We need a liner between the two tubes of a telescoping scooter handlebar. It guides the inner tube and, when the outer one is squeezed, grips it. Depths are from the outer tube's mouth.

- **Outer tube:** seat 24.3 mm across, 65 deep; 28.6 mm outside. A 12 mm hole in front, centred 47 mm down. Below the seat the bore is 23.8 mm.
- **Inner tube:** 20 mm, to slide with about 0.2 mm of play.
- **Behind:** a fixed tab, 5.7 mm wide, and an M4 screw 24.5 mm down both pass through to the inner tube.
- **Lock button:** 8.5 mm shank, cone nose, sprung outward from the inner tube's front. It rises along the bore, must be pressed in on reaching you, and springs out at the 12 mm hole. Its shank is plain up to 13.5 mm from the axis and carries 980 N downward.

Outdoors, no grease. 200,000 a year.

PA6 runs dry on aluminium and flexes enough to be squeezed, so the sleeve is one moulding with an even wall of about 2 mm. The bore is 20.2 mm and straight, so the inner tube bears on its whole face. It is 64 mm long, which leaves 1 mm of the seat free for the gate mark on the lower end.

A split down the back, 7.7 mm wide, lets it close and leaves 1 mm on each side of the tab.

In front, an 11.8 mm ring stands out 2 mm and snaps into the tube's hole. It passes the button's load to the tube: 980 N / (11.8 × 2) = 42 MPa, to be tested. The button's hole through it is 8.8 mm. The plain shank bears on 3.4 mm of depth: 980 N / (8.5 × 3.4) = 34 MPa.

The lowest 4 mm of the bore widens to 22.7 mm. This ramp presses the rising button in.

The model, in CadQuery:

```python
"""Sleeve. Lines the tube's mouth; its top is at z = 0."""

import cadquery as cq

PLAY = 0.2  # on diameter, wherever a moulding slides or turns
TUBE_D = 28.575
TUBE_R = TUBE_D / 2
LOCK_HOLE_D = 12
LOCK_DROP = 47
STEM_D = 20
GROOVE_W = 6
GROOVE_DEPTH = 2.6
TAB_W = GROOVE_W - 0.3
GROOVE_Y = STEM_D / 2 - GROOVE_DEPTH
BUTTON_HOLE_D = 8.8  # in sleeve and stem
SLEEVE_R, SLEEVE_L, SLEEVE_LEAD, SLEEVE_CHAMFER, RING_H = 12.15, 64, 4, 0.7, 2
RAMP_R = SLEEVE_R - 0.8
SPLIT_W = TAB_W + 2  # leaves room to close on the stem without touching the tab


def sleeve_bore():
    """Straight, so that the stem bears on its whole face; the split sleeve springs off its cores."""
    bore = (STEM_D + PLAY) / 2
    return (
        cq.Workplane("XZ")
        .moveTo(0, 0)
        .lineTo(bore + SLEEVE_CHAMFER, 0)
        .lineTo(bore, -SLEEVE_CHAMFER)  # leads the stem in
        .lineTo(bore, -SLEEVE_L + SLEEVE_LEAD)
        .lineTo(RAMP_R, -SLEEVE_L)  # ramp that presses the rising button in
        .lineTo(0, -SLEEVE_L)
        .close()
        .revolve(360, (0, 0, 0), (0, 1, 0))
    )


# springs into the tube's hole, and passes the button's load on to it
ring = (
    cq.Workplane("XZ", origin=(0, 0, -LOCK_DROP))
    .circle((LOCK_HOLE_D - PLAY) / 2)
    .extrude(TUBE_R)
    .intersect(cq.Workplane("XY").circle(SLEEVE_R + RING_H).extrude(-SLEEVE_L))
)

button_hole = (
    cq.Workplane("XZ", origin=(0, 0, -LOCK_DROP))
    .circle(BUTTON_HOLE_D / 2)
    .extrude(TUBE_R)
)

# split along the back
split = (
    cq.Workplane("XY")
    .polyline([
        (SPLIT_W / 2, GROOVE_Y),
        (SPLIT_W / 2 + 0.2, TUBE_R),
        (-SPLIT_W / 2 - 0.2, TUBE_R),
        (-SPLIT_W / 2, GROOVE_Y),
    ])
    .close()
    .extrude(-SLEEVE_L)
)

sleeve = (
    cq.Workplane("XY")
    .circle(SLEEVE_R)
    .extrude(-SLEEVE_L)
    .union(ring)
    .cut(sleeve_bore())
    .cut(button_hole)
    .cut(split)
)

result = sleeve
```
